After a small belly-landing aircraft has touched down on its tail runner, its nose drops, and this part must meet the grass before the camera's nose ring does. Measured aft from that ring's front face and down from the thrust line, the ring's lower edge is at 0 and 45.5 mm, and the tail runner rests on the ground at 345 and 123 mm. At least 5 mm must stay free under the ring on flat ground. The part sits behind station 51 under a nylon hull with a 1 mm wall, which is round with 43 mm radius as far as station 96 and then blends into a chamfered box, 84 mm wide and high at 215. A 3.2 mm hole at 76 and a 4.2 × 3.2 mm lengthwise slot at 92 locate the part. The drop brings about 0.5 J, or some 50 N over 10 mm of turf, with as much drag at worst. We need 100 a year, for dusty grass from −15 to +40 °C.

The ground line from the tail runner, passing 6 mm under the ring, lies 67 mm below the thrust line at station 74. The sole therefore runs at 67 to 68 mm, with ramps before and behind so that it slides over grass.

Sintered PA12 needs no tool and lets the runner be hollow. It is built on its side, so that the layers run along the sole. Side and cross walls are 1 mm, and the sole has 2 mm because it wears. Only 0.8 mm of that may go before the skid is replaced: each millimetre off the sole lowers the ring by 345/271 = 1.3 mm, and the ring has 1 mm to spare. Two cross walls carry 3 mm pegs for the hull's hole and slot; the slot takes up scatter in their spacing.

The runner is 12 mm wide. A 3 mm ledge round its open top gives about 400 mm² for epoxy, so 50 N of drag makes only 0.12 MPa of shear and, from its 25 mm lever, about 0.3 MPa of pull at the end. The 6 mm mouth inside the ledge also lets the powder out. Bonding is light, but a worn skid must be cut off.

CAD program (CadQuery, mm):

```python
"""Nose skid."""

import math
import cadquery as cq

HULL_R, HULL_WALL = 43, 1
HULL_FRONT, ROUND_END, BOX_START = 51, 96, 215
BOX_HALF, BOX_FLAT = 42, 22
NOSE_SKID, NOSE_SKID_PEGS = [(53, -44), (72, -67), (96, -68), (115, -44)], (76, 92)      # keeps the camera's nose ring off the ground
NOSE_SKID_W = 12
SKID_WALL, SKID_SOLE, SKID_PEG = 1, 2, 3
SKID_RIB, SKID_LEDGE = 24.5, 3          # the cross walls' reach under the belly, and the width of the bonded face


def radial(angle):
    """The way out from the thrust line, from +x toward +z."""
    return cq.Vector(math.cos(math.radians(angle)), 0, math.sin(math.radians(angle)))


def octagon(y, half, flat):
    quarter = [(half, flat), (flat, half), (-flat, half), (-half, flat)]
    points = quarter + [(-x, -z) for x, z in quarter]
    return cq.Wire.makePolygon([cq.Vector(x, y, z) for x, z in points], close=True)


def barrel():
    """The fuselage's body: a circle that blends into the chamfered box, whose corners fade out toward the nose."""
    corner = math.degrees(math.atan2(BOX_FLAT, BOX_HALF))
    angles = [turn + a for turn in (0, 90, 180, 270) for a in (corner, 90 - corner)] + [360 + corner]
    middle = cq.Vector(0, ROUND_END, 0)
    circle = cq.Wire.assembleEdges([
        cq.Edge.makeThreePointArc(*(radial(t) * HULL_R + middle for t in (a, (a + b) / 2, b)))
        for a, b in zip(angles, angles[1:])
    ])
    nose = circle.moved(cq.Location(cq.Vector(0, HULL_FRONT - ROUND_END, 0)))
    return cq.Solid.makeLoft([nose, circle, octagon(BOX_START, BOX_HALF, BOX_FLAT)], True)


def sole_corner(edge):
    return edge.Center().z < -60


outline = NOSE_SKID
width = NOSE_SKID_W
pegs = NOSE_SKID_PEGS

(front, shoulder), rear, rib_foot = outline[0], outline[-1][0], -BOX_HALF - SKID_RIB
side = [(front, -35), *outline, (rear, -35)]

# the wall thickens toward the sole, which wears
room = (
    cq.Workplane("YZ", origin=(0, 0, SKID_SOLE - SKID_WALL))
    .polyline(side).close()
    .offset2D(-SKID_WALL)
    .extrude(width / 2 - SKID_WALL, both=True)
    .edges("|X").filter(sole_corner).fillet(6 - SKID_WALL)
)
# cross walls; the pockets between them are open toward the hull
ribs = (
    cq.Workplane("XY", origin=(0, 0, rib_foot))
    .pushPoints([(0, y) for y in pegs])
    .rect(width, SKID_WALL)
    .extrude(2 * SKID_RIB)
)
# a ledge round the pockets' mouth takes the glue, a toughened epoxy
ledge = (
    cq.Workplane("XY", origin=(0, (front + rear) / 2, shoulder))
    .rect(width, rear - front)
    .rect(width - 2 * SKID_LEDGE, rear - front - 2 * SKID_LEDGE)
    .extrude(-shoulder)
)
room = room.cut(ribs).cut(ledge)

bosses = (
    cq.Workplane("XY", origin=(0, 0, rib_foot))
    .pushPoints([(0, y) for y in pegs])
    .circle(SKID_PEG / 2)
    .extrude(SKID_RIB + HULL_WALL)
)
result = (
    cq.Workplane("YZ")
    .polyline(side).close()
    .extrude(width / 2, both=True)
    .edges("|X").filter(sole_corner).fillet(6)
    .cut(room)
    .cut(cq.Workplane(obj=barrel()))
    .union(bosses)
)
```
